A 400 kg traction battery lies on rollers across a driverless truck and would roll out sideways. One stop is needed at each end, and one of them must come off quickly for a battery change.

From the shelf's top face as z 0, and the battery's end face as x 0:
- the battery's underside is at z 55;
- the shelf is 10 mm steel, into which threads can be cut;
- the truck's side wall is at x 52, and the battery leaves through an opening in it that starts at z 42;
- the battery is 320 mm wide.

Allow for a knock of 0.5 g, which is 2 kN on one stop. Battery acid may drip here. Yearly need: 120.

A stop that stands on the shelf and reaches up the battery's end is an L, and rolled steel angle already has that shape. I saw 120 mm lengths of S355 angle and drill two holes. No bending or welding is needed, and powder coat protects it from acid.

The upright leg is 75 mm high and 10 mm thick, so it overlaps the battery's end by 20 mm. The knock acts about 55 mm above the foot: 2,000 × 55 / 2,000 mm³ = 55 MPa.

The foot is 50 mm long and points away from the battery. Set 0.5 mm from the battery, it ends 1.5 mm from the side wall.

Two M10 screws in Ø11 holes, 70 mm apart, go down into the shelf's threads. With them out, the chock lifts away and the battery can roll.

CAD program (CadQuery, mm):

```python
"""Battery chock."""

import cadquery as cq

CLEAR = {3: 3.4, 4: 4.5, 5: 5.5, 6: 6.6, 8: 9, 10: 11, 12: 13.5, 16: 17.5}  # ISO 273 clearance holes


def grid(xs, ys):
    return [(x, y) for x in xs for y in ys]


def both(v):
    return -v, v


CHOCK_W, CHOCK_L, CHOCK_H, CHOCK_T, CHOCK_FIXING = 50, 120, 75, 10, grid([24], both(35))


def make_battery_chock():
    """Rolled angle; its upright leg reaches 20 up the battery's end."""
    return (
        cq.Workplane("XZ")
        .polyline([
            (0, 0),
            (CHOCK_W, 0),
            (CHOCK_W, CHOCK_T),
            (CHOCK_T, CHOCK_T),
            (CHOCK_T, CHOCK_H),
            (0, CHOCK_H),
        ])
        .close()
        .extrude(CHOCK_L / 2, both=True)
        .cut(
            cq.Workplane("XY")
            .pushPoints(CHOCK_FIXING)
            .circle(CLEAR[10] / 2)
            .extrude(CHOCK_T)
        )
    )


result = make_battery_chock()
```
